The back of our 1000 V DC breaker is full of live screw heads, and it lies flat against a metal panel. Please close it off.

Measure in mm from the middle of the rear face, x along the case and z across. Live heads sit in bores at:
x ±71, z ±10.5 and ±25.5, 21 deep;
x 46 and −48, z ±18, 5 wide and only 3.4 deep;
x −38.5, z ±18, 5.4 deep;
x −27 and 17, z −10.5 and −25.5, 10 deep.

Keep at least 14 mm along surfaces from any head to the panel. The moulded base has a rear face of 178.6 × 75.6. Its two M4 panel screws, at x ±71, z 0, must clamp the base itself to the panel. A barrier groove, 3.8 wide and 4 deep, runs up each end at z 0. Cabinet air reaches 40 °C. We build 30,000 breakers a year.

A flat plate, 2.5 mm thick, fits between the panel and the shallowest heads, which end 3.4 mm in. It is injection moulded in flame-retardant, glass-filled PA6, which insulates and stays stiff at that thickness.

The main outline is 175 × 68.4 mm. From the shallow heads at z 18, the way out is 34.2 − 18 − 2.5 = 13.7 mm to the edge and 2.5 mm through it. That makes about 16 mm against the 14 asked.

An 8.4 mm opening at each panel screw lets a boss of the base reach the panel. Without it, the screws would squeeze the cover. Notches in the ends keep clear of the barrier grooves.

Four countersunk ST2.9 screws hold it, with their heads flush with the rear face. They stand at x ±71, where the live heads lie deepest, so the path down the bores stays long. A tab runs out to one side of the case and takes the gate.

CAD program (OpenSCAD, mm):

```openscad
// Rear cover.

$fn = 96;

WIDTH = 77;
FIXING_X = 71;
PANEL_T = 2.5;  // the plate's thickness
REAR_L = 175;
REAR_W = 68.4;
REAR_TAB = [-51, 9.5];
REAR_SCREWS = [for (x = [-FIXING_X, FIXING_X], z = [-17.5, 17.5]) [x, z]];
SINK_D = 6.3;
eps = 0.01;

module rounded_square(size, r) {
    offset(r = r) square(size - 2 * r, center = true);
}

module slot(length, width) {
    hull()
        for (s = [-1, 1])
            translate([s * (length - width) / 2, 0]) circle(d = width);
}

// The rear cover's outline, (X, Z).
module rear_plan() {
    difference() {
        union() {
            square([REAR_L, REAR_W], center = true);
            translate([REAR_TAB[0], 0])
                square([REAR_TAB[1] - REAR_TAB[0], WIDTH / 2 - 0.7]);
        }
        for (s = [-1, 1]) {
            translate([s * REAR_L / 2, 0]) rounded_square(9.4, 1.5);
            translate([s * FIXING_X, 0]) {
                circle(4.2);
                slot(17.6, 4);
            }
        }
    }
}

// Screw hole along +y, with a 90 degree countersink at y = 0.
module countersunk_hole() {
    rotate([-90, 0, 0]) {
        translate([0, 0, -eps]) {
            cylinder(h = PANEL_T + 2 * eps, r = 1.6);
            cylinder(h = SINK_D / 2 + eps, r1 = SINK_D / 2 + eps, r2 = 0);
        }
    }
}

difference() {
    translate([0, PANEL_T, 0])
        rotate([90, 0, 0])
            linear_extrude(PANEL_T) rear_plan();
    for (p = REAR_SCREWS)
        translate([p[0], 0, p[1]]) countersunk_hole();
}
```
